Two AA cells lie side by side in a toy, pointing opposite ways. At one end of their well they must be joined in series, for 0.3 A. That is your part, 100,000 a year.

Datum: the foot of the well's end wall, midway between the cells. The cell axes are 7.5 mm to each side and 7.15 above the floor. The cells' ends stand 2.55 mm from the wall; cell lengths vary, so contact must follow them. The part slides down along the wall into a groove 1 mm wide, behind fixed lips 12 mm high. In front of each cell the lips leave 8 mm open. They also stop a cell that is thrown endwise, 0.2 mm beyond its place. The well is 30 mm wide, and the door closes 14.7 mm above the floor.

Below each cell axis the floor, 1.6 mm thick, has a slot 4.2 by 1 mm against the wall. Use these to keep the part in when the toy is dropped from 850 mm.

One strip can be conductor, spring and fastening together. It is stamped from 0.2 mm stainless spring steel 301, as a plate 26 mm wide and 14 high that stands in the groove.

In front of each cell a tongue 6 mm wide and 8.5 long is cut free and bent out by 23°, of which the cell presses back 6°, so that its end just spans the 2.55 mm. It passes between the lips with 1 mm on each side. It is rooted at the top and points down, so a cell pressed in from above slides along it and does not catch its end.

I aim for about 4 N on a cell. At the tongue's root that is 6 × 4 × 8.5 / (6 × 0.2²) = 850 MPa. In a fall the cell goes 0.2 mm further before the lips stop it. The 6° are 0.89 mm at the tongue's end, so the stress then rises to 850 × 1.09 / 0.89 = 1040 MPa. The strip must be of a very hard temper that yields above this; full hard, at about 965 MPa, is too soft. This is the part's weak point and is to be tested.

Two tails 4 mm wide go through the floor's slots and are folded over behind, which holds the part without screws.

CAD program (FreeCAD, mm):

```python
"""Cell bridge, drawn as fitted: the cells hold the tongues at 17°, which are made with 23°, and the tails are folded. Y runs up from the well's floor, Z from the end wall toward the cells."""

import FreeCAD as App
import Part
from FreeCAD import Vector
from math import cos, radians, sin

WALL = 2.0
BACK = -26
CELL_D = 14.3
CELL_PITCH = 15
CELL_Z = BACK + WALL + 0.4 + CELL_D / 2
WELL_FLOOR = CELL_Z + CELL_D / 2
WELL_BACK = WELL_FLOOR + 1.6
STRIP_T, CONTACT_W, CONTACT_H, TAIL_W, TAIL_FOLD, TONGUE_W, TONGUE_L, TONGUE_GAP, STRIP_R = 0.2, 11, 14, 4, 3, 6, 8.5, 0.8, 1.0
BRIDGE_PLACES = [-CELL_PITCH / 2, CELL_PITCH / 2]


def polar(radius, angle, about=(0, 0)):
    return about[0] + radius * cos(radians(angle)), about[1] + radius * sin(radians(angle))


TONGUE_ROOT = CONTACT_H - 1.8  # height above the well's floor
TONGUE_ANGLE = 17


def strip_bend(start, heading, angle, length):
    """Section (in the YZ plane) of a strip that leaves start along heading, bends by angle (to the left if positive) and runs on straight; start lies on its middle line."""
    way, radius = (1 if angle > 0 else -1), STRIP_R + STRIP_T / 2
    centre = polar(radius, heading + 90 * way, start)

    def side(r):
        return [polar(r, heading - 90 * way + angle * part, centre) for part in (0, 0.5, 1)]

    inner, outer = side(STRIP_R), side(STRIP_R + STRIP_T)
    ends = [inner[2], polar(length, heading + angle, inner[2]), polar(length, heading + angle, outer[2]), outer[2]]
    inner, outer, ends = [[Vector(0, y, z) for y, z in points] for points in (inner, outer, ends)]
    edges = [Part.Arc(*inner).toShape()]
    edges += Part.makePolygon(ends).Edges
    edges += [Part.Arc(*outer[::-1]).toShape(), Part.LineSegment(outer[0], inner[0]).toShape()]
    return Part.Face(Part.Wire(edges))


TAIL_DROP = WELL_BACK - WELL_FLOOR - STRIP_R  # straight length in the slot
places = BRIDGE_PLACES

width = CONTACT_W + max(places) - min(places)
plate = Part.makeBox(width, CONTACT_H, STRIP_T, Vector(-width / 2, 0, 0))
plate = plate.makeFillet(1, [e for e in plate.Edges if e.BoundBox.ZLength > STRIP_T / 2])

straight = TONGUE_L - radians(TONGUE_ANGLE) * (STRIP_R + STRIP_T / 2)
tongue = strip_bend((TONGUE_ROOT, STRIP_T / 2), 180, -TONGUE_ANGLE, straight).extrude(Vector(TONGUE_W, 0, 0))
tail = strip_bend((-TAIL_DROP, STRIP_T / 2), 180, -90, TAIL_FOLD).extrude(Vector(TAIL_W, 0, 0))

window_w, window_h = TONGUE_W + 2 * TONGUE_GAP, TONGUE_L + TONGUE_GAP
strips = []
for x in places:
    plate = plate.cut(Part.makeBox(window_w, window_h, STRIP_T + 2, Vector(x - window_w / 2, TONGUE_ROOT - window_h, -1)))
    strips.append(Part.makeBox(TAIL_W, TAIL_DROP, STRIP_T, Vector(x - TAIL_W / 2, -TAIL_DROP, 0)))
    strips.append(tongue.translated(Vector(x - TONGUE_W / 2, 0, 0)))
    strips.append(tail.translated(Vector(x - TAIL_W / 2, 0, 0)))

result = plate.multiFuse(strips).removeSplitter()
Part.show(result)
```
